This wall closes the back of a washing robot's welded aluminium hull and keeps hose water off the battery. Take x from the hull's centreline to the robot's right, and z from the glass. The tub is 3 mm sheet, 318 wide inside, with its floor's top at z 22 and inside bends of R4; the 3 mm deck lies on top from z 173. Both end flush with the wall's outer face.

Three M12 sockets go through at (-130, 84), (-140, 110) and (130, 84), and an M12 breather at (-85, 31). An M6 latch screw passes at (0, 163) into a boss welded inside, and bears 145 N upward. A rope eye, 100 wide and 8 thick, is welded across the outside at z 19 to 27; its 4 kN pull goes mainly into the floor. Small lugs and brackets are welded on outside too. The wall must find its own place before it is joined. We need 300 a year.

The wall has to seal to tub and deck all round, so it is welded, and 5052 welds well and matches its neighbours. I laser it from 3 mm sheet with no bends.

The blank fills the opening: 318 wide, 151 high, with R4 on the lower corners to follow the tub's bends. Four tabs, 20 wide and 3 long, stand at x ±45, two down and two up. They go into notches in the rear edges of floor and deck, which place the wall sideways and stop it going in too far, without a fixture. The notches are open aft, so a clamp holds the wall home until it is tacked; the tabs are then welded over from outside. Being 3 long, they end flush with those sheets. The blank also fits back to front: the side with two sockets belongs on the robot's left.

The M12 holes are 12.4, so necks drop in and their nuts and seals do the rest. The breather sits too low for a plain weld bead: its nut, 18 across flats, reaches down to the seam at z 22, and its 16 mm flange inside ends 1 above the floor. So from x -97 to -73 I have the floor seam welded from outside only, and ground flush before coating; nut and flange then both seat on flat metal. The rope eye covers the same seam and most of both lower tabs, so there they are welded and ground flush before the eye goes on. The latch screw gets a 6.6 clearance hole, because 3 mm of sheet is too little thread and the boss behind it has enough. Powder coat follows welding.

The part in build123d (millimetres):

```python
"""Rear wall."""

from build123d import *

SIDES = (-1, 1)  # left, right
FORE = (0, 1, 0)
ON_BASE = (Align.CENTER, Align.CENTER, Align.MIN)
CLEAR = {3: 3.4, 4: 4.5, 5: 5.5, 6: 6.6, 8: 9.0}
HULL_T, HULL_R = 3, 4
HULL_X = 162
DECK_Z = 176
HULL_Z = 19
WALL_X, FLOOR_Z, WALL_Z = HULL_X - HULL_T, HULL_Z + HULL_T, DECK_Z - HULL_T
WALL_TAB_X = 45
WALL_TAB_W = 20
BREATHER_AT = (-85, 31)  # vents and drains the battery's bay, through the rear wall; below it the floor seam is welded from outside only, and ground flush
TAIL_SOCKETS = ((-130, 84), (-140, 110), (130, 84))
TAIL_SOCKET_HOLE = 12.4
LATCH_Z = 163


def outline(points, plane=Plane.XY):
    """A sketch through (u, v) corners; a third number rounds that corner."""
    with BuildSketch(plane) as sketch:
        corners = [p[:2] for p in points]
        clockwise = sum((b[0] - a[0]) * (b[1] + a[1]) for a, b in zip(corners, corners[1:] + corners[:1])) > 0
        Polygon(*(corners[::-1] if clockwise else corners), align=None)
        for u, v, radius in (p for p in points if len(p) == 3):
            fillet(sketch.vertices().sort_by_distance((u, v, 0))[0], radius)
    return sketch.sketch


def holes(points, along, d, depth):
    with Locations(*[Plane(p, z_dir=along) for p in points]):
        Cylinder(d / 2, depth, align=ON_BASE, mode=Mode.SUBTRACT)


def cross_wall(*drilled, tabs=(HULL_Z, WALL_Z)):
    with BuildPart() as wall:
        extrude(outline([(-WALL_X, WALL_Z), (-WALL_X, FLOOR_Z, HULL_R), (WALL_X, FLOOR_Z, HULL_R), (WALL_X, WALL_Z)], Plane.XZ), HULL_T / 2, both=True)
        with Locations(*[(s * WALL_TAB_X, 0, z) for s in SIDES for z in tabs]):
            Box(WALL_TAB_W, HULL_T, HULL_T, align=ON_BASE)
        for d, spots in drilled:
            holes([(x, -HULL_T / 2, z) for x, z in spots], FORE, d, HULL_T)
    return wall.part


result = cross_wall((TAIL_SOCKET_HOLE, [*TAIL_SOCKETS, BREATHER_AT]), (CLEAR[6], [(0, LATCH_Z)]))
```
